- One at each end keeps a robot's battery from sliding sideways. Straps hold it down already.
- Battery: steel case, 330 mm long, 160 wide, 15 kg, standing on a steel base plate. It is lifted out from above for replacement.
- Base plate: 8 mm thick, with two M5 threads for each stop, 30 mm apart, 19.5 mm beyond the battery's end.
- Other units stand from 32 mm beyond the battery's ends.
- Load: a side knock of 2 g, so 300 N, at worst at the top of the stop.
- Dry inside the body, now and then a splash.
- 600 a year.

A bent angle is enough: its upright meets the battery's end, and its foot takes the screws. It is laser cut from 3 mm S235, bent once and powder coated.

The upright stands 1.5 mm from the battery. That lets the case drop in from above despite its tolerance, yet leaves it little room to gather speed. It is 25 mm high, so it catches the case well above its rounded lower edge without getting in the way of hands.

The foot is 28 mm long and ends 29.5 mm from the battery, short of the neighbours at 32. Its two 5.5 mm holes lie 18 mm from the upright's face, which leaves room for the screw heads beside the bend.

The part is 50 mm wide. The weakest section is the foot across both holes: 300 × 25 / (39 × 3² / 6) = 128 MPa, against a yield stress of 235.

The model, in FreeCAD:

```python
"""Battery stop."""

import math
import FreeCAD as App
import Part
from FreeCAD import Vector

CLEAR = {3: 3.4, 4: 4.5, 5: 5.5, 6: 6.6, 8: 9}  # ISO 273 clearance holes
SHEET = 3
BATTERY_STOP_HOLES = [(18, -15), (18, 15)]


def rod(d, z0, z1, x=0, y=0):
    return Part.makeCylinder(d / 2, z1 - z0, Vector(x, y, z0))


def folded(length, height, t, width):
    """Sheet bent into an L, with an inside radius of one thickness."""
    def point(x, z):
        return Vector(x, -width / 2, z)

    centre = 2 * t
    outer = centre - 2 * t * math.sqrt(0.5)
    inner = centre - t * math.sqrt(0.5)
    edges = [
        Part.LineSegment(point(length, 0), point(centre, 0)).toShape(),
        Part.Arc(point(centre, 0), point(outer, outer), point(0, centre)).toShape(),
        Part.LineSegment(point(0, centre), point(0, height)).toShape(),
        Part.LineSegment(point(0, height), point(t, height)).toShape(),
        Part.LineSegment(point(t, height), point(t, centre)).toShape(),
        Part.Arc(point(t, centre), point(inner, inner), point(centre, t)).toShape(),
        Part.LineSegment(point(centre, t), point(length, t)).toShape(),
        Part.LineSegment(point(length, t), point(length, 0)).toShape(),
    ]
    return Part.Face(Part.Wire(edges)).extrude(Vector(0, width, 0))


stop = folded(28, 25, SHEET, 50)
stop = stop.cut([rod(CLEAR[5], 0, SHEET, *p) for p in BATTERY_STOP_HOLES])

result = stop
Part.show(result)
```
